This non-turning valve feeds a motor's rotating cylinder block. Heights in mm from the block's flat face, rearwards. 4,000 a year.

- Block: eight 11 mm holes on an 86 circle. Pistons move outward from 0° to 30°, inward to 60°, and so on; they rest within 1° of each reversal.
- Cover bore: diameter 115, then 105 from 33.5, then 95 from 66.5; floor at 80. Seals sit in it at 11.5–15.7, 40–44.2 and 68.5–72.7.
- Oil: line A surrounds the valve at 19.5–31.5, line B at 52.5–64.5. Either may hold 450 bar; the rest is at case pressure.
- The valve must follow wear and stay shut on the block.
- Six springs, 10 mm diameter, 20.5 long when fitted, act from the floor on a 66 circle; angles are free.
- An 8 mm pin stands 18 out of the floor, on a 46 circle at 285°.

Wear is taken up by letting the valve float: it is 78.5 mm long, 1.5 mm short of the floor. Its steps face rearwards, so oil closes it. Line A acts on the ring between 115 and 105 mm, which at 450 bar gives 78 kN; line B gives 71 kN.

Twelve 11 mm ports alternate every 30°, A at 15° and B at 45°. A block hole is shut for only 0.6° between them, while its piston rests. The A ports stop short and open outward through 10 mm cross holes. The B ports run on into a groove at the second gallery.

The spring pockets are 19 mm deep and lie behind the A ports; behind the B ports they would break into the drillings. Two 5 mm vents join the 30 mm centre bore to the case.

I turn it from 42CrMo4 bar, drill it straight, nitride it and lap the face. It has 0.06 mm of play in the bore, and each step has a lead-in for its seal.

CAD program (build123d, mm):

```python
"""Distributor. Ports of line A open into the first gallery by cross holes; those of line B run on into the second.
z runs rearwards, and the block's flat face lies at z = 180.5 (VALVE_Z): take 180.5 off a z here to get the brief's height."""

from math import cos, radians, sin, tan
from build123d import *

CAM_Z = 139
CAM_W = 33
LOBES = 6
BLOCK_W = 50
MID_Z = CAM_Z + CAM_W / 2
VALVE_Z = MID_Z + BLOCK_W / 2
FEED_D, FEED_PCD, VALVE_BORE, VENT_D, VENT_Z = 11, 86, 30, 5, 185
STEPS = (115, 105, 95)
VALVE_PLAY = 0.06
VALVE_END = 259
GALLERY_A, GALLERY_B = (64, 200, 212), (58, 233, 245)  # cored: outer radius, from, to
SEAL_Z = (192, 220.5, 249)
LEAD_R, LEAD_L = 1, 2.5  # lead-in of each step for its seal
SPRING_PCD = 66
POCKET_D = 10.5
POCKET_DEPTH = 19
PIN_D, PIN_L, PIN_IN, PIN_PCD, PIN_ANGLE, PIN_MOUTH = 8, 30, 12, 46, 285, 10  # inside the springs' circle, so it fits one hole only, and enters before the seals grip


def polar(r, angle):
    return r * cos(radians(angle)), r * sin(radians(angle))


LOBE = 360 / LOBES
A_ANGLES, B_ANGLES = ([LOBE * (k + part) for k in range(LOBES)] for part in (1 / 4, 3 / 4))
VENT_ANGLES = (90, 270)
SPRING_AT, PIN_AT = [polar(SPRING_PCD / 2, a) for a in A_ANGLES], polar(PIN_PCD / 2, PIN_ANGLE)
A_END, B_END, CROSS_Z = GALLERY_A[2] - 1, GALLERY_B[2] - 1, GALLERY_A[1] + FEED_D / 2 + 0.5


def section(outline):
    with BuildSketch(Plane.XZ) as half:
        with BuildLine():
            Polyline([p[:2] for p in outline], close=True)
        make_face()
        for r, z, corner in (p for p in outline if len(p) == 3):
            fillet(half.vertices().sort_by_distance((r, z))[0], corner)
    return half.sketch


def turned(outline):
    with BuildPart() as body:
        add(Solid.revolve(section(outline).face(), 360, Axis.Z))
    return body.part


def drilled(d, depth, point=140):
    """A blind hole with the drill's point, from z = 0 downward."""
    return turned([(0, 0), (d / 2, 0), (d / 2, -depth), (0, -depth - d / 2 / tan(radians(point / 2)))])


def holes(tool, places, z, upward=False):
    with Locations([Location((x, y, z), (180 * upward, 0, 0)) for x, y in places]):
        add(tool, mode=Mode.SUBTRACT)


def radial(angle, r, z):
    """A place whose z points away from the axis, and whose y lies along it."""
    return Plane((*polar(r, angle), z), x_dir=(*polar(1, angle + 90), 0), z_dir=(*polar(1, angle), 0)).location


V1, V2, V3 = ((d - VALVE_PLAY) / 2 for d in STEPS)
LAND = (FEED_PCD / 2 - 7.5, FEED_PCD / 2 + 7.5)  # the lapped face; its oil film lifts with 0.8 of the force on step A, and 0.9 of that on step B
VALVE_NOSE = [(LAND[1], VALVE_Z), (V2, VALVE_Z + 1), (V2, SEAL_Z[0] - 2.5), (V1 - 0.6, SEAL_Z[0] - 2.5), (V1, SEAL_Z[0] - 1.9)]
VALVE_STEPS = [(V1, GALLERY_A[1] - LEAD_L), (V1 - LEAD_R, GALLERY_A[1]), (V2, GALLERY_A[1]), (V2, GALLERY_B[1] - LEAD_L), (V2 - LEAD_R, GALLERY_B[1]), (V3, GALLERY_B[1]),
               (V3, VALVE_END - LEAD_L), (V3 - LEAD_R, VALVE_END)]
VALVE_INSIDE = [(VALVE_BORE / 2, VALVE_END), (VALVE_BORE / 2, VALVE_Z + 1), (LAND[0] - 0.5, VALVE_Z + 1), (LAND[0], VALVE_Z)]
VALVE_GROOVE = (FEED_PCD / 2, GALLERY_B[1], GALLERY_B[2])
PIN_DEPTH = PIN_L - PIN_IN + 1

floor, start, end = VALVE_GROOVE
with BuildPart() as valve:
    add(turned(VALVE_NOSE + VALVE_STEPS + VALVE_INSIDE))
    add(turned([(floor, start), (V1, start), (V1, end), (floor, end)]), mode=Mode.SUBTRACT)
    for angles, stop in ((A_ANGLES, A_END), (B_ANGLES, B_END)):
        holes(drilled(FEED_D, stop - VALVE_Z), [polar(FEED_PCD / 2, a) for a in angles], VALVE_Z, upward=True)
    with Locations([radial(a, V2, CROSS_Z) for a in A_ANGLES]):
        add(drilled(FEED_D - 1, V2 - FEED_PCD / 2, 118), mode=Mode.SUBTRACT)
    with Locations([radial(a, V2, VENT_Z) for a in VENT_ANGLES]):
        add(drilled(VENT_D, V2 - VALVE_BORE / 2 + 1, 118), mode=Mode.SUBTRACT)
    holes(drilled(POCKET_D, POCKET_DEPTH, 180), SPRING_AT, VALVE_END)
    holes(drilled(PIN_D + 0.1, PIN_DEPTH) + turned([(0, 0), (PIN_MOUTH / 2, 0), (0, -PIN_MOUTH / 2)]), [PIN_AT], VALVE_END)

result = valve.part
```
